Running in steel channels, this piece links the arm tips of a car's window regulator to the glass and to a fixed rail, three to a unit and 300,000 a year. Each tip has a 10 mm steel ball on an 8.5 mm neck, cut flat 3.8 mm above its centre; from that centre the channel's inside reaches 4.8 mm up and 2.8 mm down, 15.6 mm wide, with inside radii of 2.3 mm at the top and 1.2 mm beside its 10.6 mm opening. The piece must snap on by hand, tilt 10° each way on the ball, slide with little grease at -40 to 80 °C and stand 455 N sideways at motor stall.

It has to slide on steel, flex to snap on, and cost little, so I mould it in acetal. The body is 15.3 x 7.3 mm, which leaves 0.15 mm at each face of the channel, and its edges follow the channel's radii. It is 18 mm long with tapered ends that find the channel. About 10 x 3.8 mm of flat flank carries the stall: 455 / 38 = 12 MPa.

The ball sits in a 10.1 mm seat behind a 9.6 mm mouth, so it snaps past 0.4 mm. A 3 mm slit across the mouth lets the sides spread, for the ball and for the mould's core alike. Once in the channel, the walls keep the sides from spreading again. The mouth still leaves the neck room to tilt 10°.

A 6 mm hole above the ball lets air and spare grease out. Slots core out both ends, so the walls stay more even and sink less.

CAD program (CadQuery, mm):

```python
"""Slider.

z = 0 is the arm's face at the foot of the neck, so the ball's centre is at z = 8. The channel's opening faces down.
BOSS_Z, RIM_Z and the levels from PANEL_Z to WEB_Z count from the regulator's base plate; WEB_Z is that same face of the arm.
"""

from math import radians, tan
import cadquery as cq

PLAY, FLOAT = 0.15, 0.1  # gap at each face that runs in the channel, and at each thrust face of the joints that carry the arms
BOSS_Z = -3.5
RIM_Z = 8
RAIL_T = 1.2
RAIL_W = 18
RAIL_R = 2.3
RAIL_H = 10
ARM_T = 2.5
JOGGLE = 6.5
PANEL_Z = BOSS_Z - FLOAT  # levels of the arms' front faces, from here to WEB_Z
CROSS_Z = PANEL_Z - JOGGLE
PLATFORM_Z = CROSS_Z + FLOAT + ARM_T
WEB_Z = PLATFORM_Z + 1.5
SLIDER_W, SLIDER_H = (size - 2 * (RAIL_T + PLAY) for size in (RAIL_W, RAIL_H))
SLIDER_END = [(9, 5.6, 2.5), (6.5, SLIDER_W / 2, 4)]  # tapered to find the channel
SLIDER_TOP = RIM_Z - RAIL_T - PLAY - WEB_Z  # above the arm
BALL_Z = 8
SEAT_D, MOUTH_D, VENT_D = 10.1, 9.6, 6
CORE_X, CORE_L, CORE_W, CORE_H = 6.9, 10, 1.3, 5  # two slots core out its ends
SLIT_W = 3  # the slit mouth spreads for the ball, and the channel then keeps it shut


def slider_hollows():
    """The ball snaps into its seat through a mouth with a lead-in, and the air leaves at the top."""
    foot = SLIDER_TOP - SLIDER_H
    seat = cq.Workplane(origin=(0, 0, BALL_Z)).sphere(SEAT_D / 2)
    bore = (
        cq.Workplane("XZ")
        .polyline([
            (0, foot),
            (MOUTH_D / 2 + 0.4, foot),
            (MOUTH_D / 2, foot + 0.9),
            (MOUTH_D / 2, BALL_Z),
            (VENT_D / 2, BALL_Z),
            (VENT_D / 2, SLIDER_TOP),
            (0, SLIDER_TOP),
        ])
        .close()
        .revolve(360, (0, 0, 0), (0, 1, 0))
    )
    run = CORE_H / tan(radians(89))
    cores = (
        cq.Workplane(origin=(0, 0, foot))
        .pushPoints([(-CORE_X, 0), (CORE_X, 0)])
        .slot2D(CORE_L + 2 * run, CORE_W + 2 * run, 90)
        .extrude(CORE_H, taper=1)
    )
    slit = cq.Workplane(origin=(0, 0, foot)).rect(2 * CORE_X, SLIT_W).extrude(CORE_H, taper=1)
    return seat.union(bore).union(cores).union(slit)


(end_x, end_y, end_r), (side_x, side_y, side_r) = SLIDER_END

slider = (
    cq.Workplane(origin=(0, 0, SLIDER_TOP - SLIDER_H))
    .polyline([
        (end_x, end_y),
        (side_x, side_y),
        (-side_x, side_y),
        (-end_x, end_y),
        (-end_x, -end_y),
        (-side_x, -side_y),
        (side_x, -side_y),
        (end_x, -end_y),
    ])
    .close()
    .extrude(SLIDER_H)
    .edges("|Z").edges("<Y or >Y").fillet(side_r)
    .edges("|Z").edges("<X or >X").fillet(end_r)
    .faces(">Z").edges().fillet(RAIL_R)
    .faces("<Z").edges().fillet(RAIL_T)
    .cut(slider_hollows())
)

result = slider
```
